- A robot's elbow turns on this at the undriven side; cables run through it.
- Datum: a milled face, 124 across, on the upper arm's prong; z points toward the forearm.
- Prong: 16 thick, with an 84 mm bore and six M6 threads on a 104 circle.
- The elbow's true axis is set by the reducer on the other side, and may lie 0.3 mm off that bore.
- Forearm: seal 80 × 100 × 10 at z 20 to 30, bearing 80 × 100 × 10 at z 34 to 44. The bearing must be free to slide along.
- Passes finished cables with plugs 27 mm across, inside a plastic liner 3.5 mm thick.
- Radial load 2 kN, swinging 125 degrees each way. The seal's lip rubs on it.
- Goes in through the prong, from outside.
- Yearly need: 60.

The prong's bore can't locate this piece, because the reducer decides the axis. So the spigot is 83 mm in an 84 mm bore, and the M6 screws have 7 mm holes: 0.5 mm of room each way for an error of 0.3. Once the joint has been swung and the screws tightened, two 6 mm dowels through the 8 mm flange keep it there.

The nose is 79.98 mm, a sliding fit in the bearing, and ends at z 45, 1 mm past it. A 66 mm bore leaves a 7 mm wall, and 59 mm inside the liner for the plugs. Stress is slight: 2 kN at 25 mm from the relief groove, on 25,600 mm³, is 2 MPa.

What decides the material is the seal's lip. 42CrMo4 hollow bar is turned, and the nose is induction hardened and ground, with a relief 4.15 mm wide at its root for the wheel.

The part in build123d (millimetres):

```python
"""Elbow journal."""

import math
from dataclasses import dataclass
from types import SimpleNamespace as Sizes
from build123d import *

PITCH = {4: 0.7, 5: 0.8, 6: 1, 8: 1.25, 10: 1.5, 12: 1.75, 16: 2}
CAP_HEAD = {4: (7, 3), 5: (8.5, 4), 6: (10, 5), 8: (13, 6), 10: (16, 8), 12: (18, 10), 16: (24, 14)}  # ISO 4762: head, key
OVERRUN = 0.5  # of a tool past a through hole
DRILL_POINT = 0.3  # height of a 118 degree point, in diameters
LEAD, BROKEN = 0.8, 0.3  # lead-in chamfer of seats and spigots; other turned edges
TRUING = 0.5
RELIEF_W = 2
WIDE_RELIEF_W = 4.15
RELIEF_DEPTH = 0.3
LARGE_SUPPORT = Sizes(bearing=(80, 100, 10), ball=5, balls=33, seal=(80, 100, 10), clip=(100, 2.5, 102, 3.4), sunk=14, shoulder=94, bore=66, sleeve_l=53)
TRUED = dict(play=2 * TRUING, screw=6, hole=6 + 2 * TRUING, dowels=(90, 210), support=LARGE_SUPPORT)
ELBOW_JOURNAL = Sizes(**TRUED, flange=120, flange_t=8, circle=104, screw_l=20, spigot=84, spigot_l=14, nose=(14, 45), sunk=0)
JOURNAL_DOWEL = 6
JOURNAL_SLIP = 0.02


def level(z, down=False):
    """The plane at height z; seen from below, its x is kept and its y is turned round."""
    return Plane((0, 0, z), x_dir=(1, 0, 0), z_dir=(0, 0, -1 if down else 1))


def polar(r, angle, centre=(0, 0)):
    return centre[0] + r * math.cos(math.radians(angle)), centre[1] + r * math.sin(math.radians(angle))


def ring(circle, count, first=0, centre=(0, 0)):
    return [polar(circle / 2, first + k * 360 / count, centre) for k in range(count)]


@dataclass
class Holes:
    """Like holes, sunk into a plane. kind: drill, tap, ream, bore (with a flat floor), or lead (the mouth of a hole from the other side). lead: the chamfer at the mouth. thread: its name, if it isn't plain metric."""
    name: str
    plane: Plane
    points: list
    kind: str
    d: float
    depth: float
    through: bool = False
    lead: float = 0
    pitch: float = 0
    pilot_depth: float = 0
    thread: str = ""

    def __post_init__(self):
        if self.kind == "tap":
            self.pitch = self.pitch or PITCH[self.d]
        self.pilot = round({"tap": self.d - self.pitch + 0.01, "ream": self.d - 0.2}.get(self.kind, self.d), 1)
        if self.pilot > 13:
            self.pilot = math.floor(2 * self.pilot) / 2
        self.reach = self.depth + self.through * (2 * self.pitch or OVERRUN)
        self.pilot_depth = self.pilot_depth or self.reach + {"tap": 2 * self.pitch, "ream": 1}.get(self.kind, 0)

    def section(self):
        r, core = self.d / 2, self.pilot / 2
        mouth = [(0, 0), (r + self.lead, 0), (r, -self.lead)] if self.lead else [(0, 0), (r, 0)]
        if self.kind in ("bore", "lead"):
            return [*mouth, (r, -self.reach), (0, -self.reach)]
        foot = [] if self.kind == "drill" else [(core, -self.reach), (core, -self.pilot_depth)]
        return [*mouth, (r, -self.reach), *foot, (0, -self.pilot_depth - DRILL_POINT * self.pilot)]

    def seats(self, frame=Location(), sunk=0):
        return [frame * self.plane.location * Pos(x, y, -sunk) for x, y in self.points]


def turned(section):
    """The solid of a section given as radius and z."""
    with BuildPart(mode=Mode.PRIVATE) as part:
        with BuildSketch(Plane.XZ):
            Polygon(*section, align=None)
        revolve(axis=Axis.Z)
    return part.part


def sink(*patterns):
    """Cuts holes into the piece that is being built."""
    for holes in patterns:
        tool = turned(holes.section())
        with Locations(*holes.seats()):
            add(tool, mode=Mode.SUBTRACT)


def journal_screws(journal, centre=(0, 0)):
    return ring(journal.circle, 6, 0, centre)


def journal_dowels(journal, centre=(0, 0)):
    return [polar(journal.circle / 2, angle, centre) for angle in journal.dowels]


def stepped(start, steps, inside=False, lead=LEAD, edge=BROKEN):
    """The line of a turned face, as radius and z. A step is a diameter and its end; the two ends get lead-ins, and other outer corners are broken."""
    way, line = -1 if inside else 1, []
    for k, (d, end) in enumerate(steps):
        for z, neighbour, turn in ((start, k - 1, 1), (end, k + 1, -1)):
            drop = min(edge, way * (d - steps[neighbour][0]) / 2) if 0 <= neighbour < len(steps) else lead
            line += [(d / 2 - way * drop, z), (d / 2, z + turn * drop)][::turn] if drop > 0 else [(d / 2, z)]
        start = end
    return line


def tube(inner, outer, z0, z1):
    return turned([(inner / 2, z0), (outer / 2, z0), (outer / 2, z1), (inner / 2, z1)])


def relief(d, z0, width=RELIEF_W):
    """The grinding wheel runs out here."""
    return d, d - 2 * RELIEF_DEPTH, z0, z0 + width


def journal_start(journal):
    return min(journal.nose[0], -journal.flange_t)


def journal_shape(j):
    d, (z0, z1), outward = j.support.bearing[0] - JOURNAL_SLIP, j.nose, j.nose[0] < 0
    body, face = [(j.flange, 0), (j.spigot - j.play, j.spigot_l)], level(-j.flange_t, down=True)
    steps = [(d, z1), *body] if outward else [*body, (d, z1)]
    heads = [Holes("screw heads", face, journal_screws(j), "bore", CAP_HEAD[j.screw][0] + 1, j.sunk)] if j.sunk else []
    dowels = [Holes("dowels", face, journal_dowels(j), "ream", JOURNAL_DOWEL, j.flange_t, through=True, lead=BROKEN)] if j.dowels else []
    return Sizes(outside=stepped(journal_start(j), steps, edge=0.5), inside=stepped(journal_start(j), [(j.support.bore, steps[-1][1])], inside=True),
                 grooves=[relief(d, z1 - WIDE_RELIEF_W if outward else z0, WIDE_RELIEF_W)],
                 holes=[Holes("flange screws", face, journal_screws(j), "drill", j.hole, j.flange_t, through=True), *heads, *dowels])


shape = journal_shape(ELBOW_JOURNAL)

with BuildPart() as piece:
    add(turned(shape.outside + shape.inside[::-1]))
    for mouth, floor, z0, z1 in shape.grooves:
        add(tube(*sorted((mouth + (mouth - floor) / 10, floor)), z0, z1), mode=Mode.SUBTRACT)
    sink(*shape.holes)

result = piece.part
```
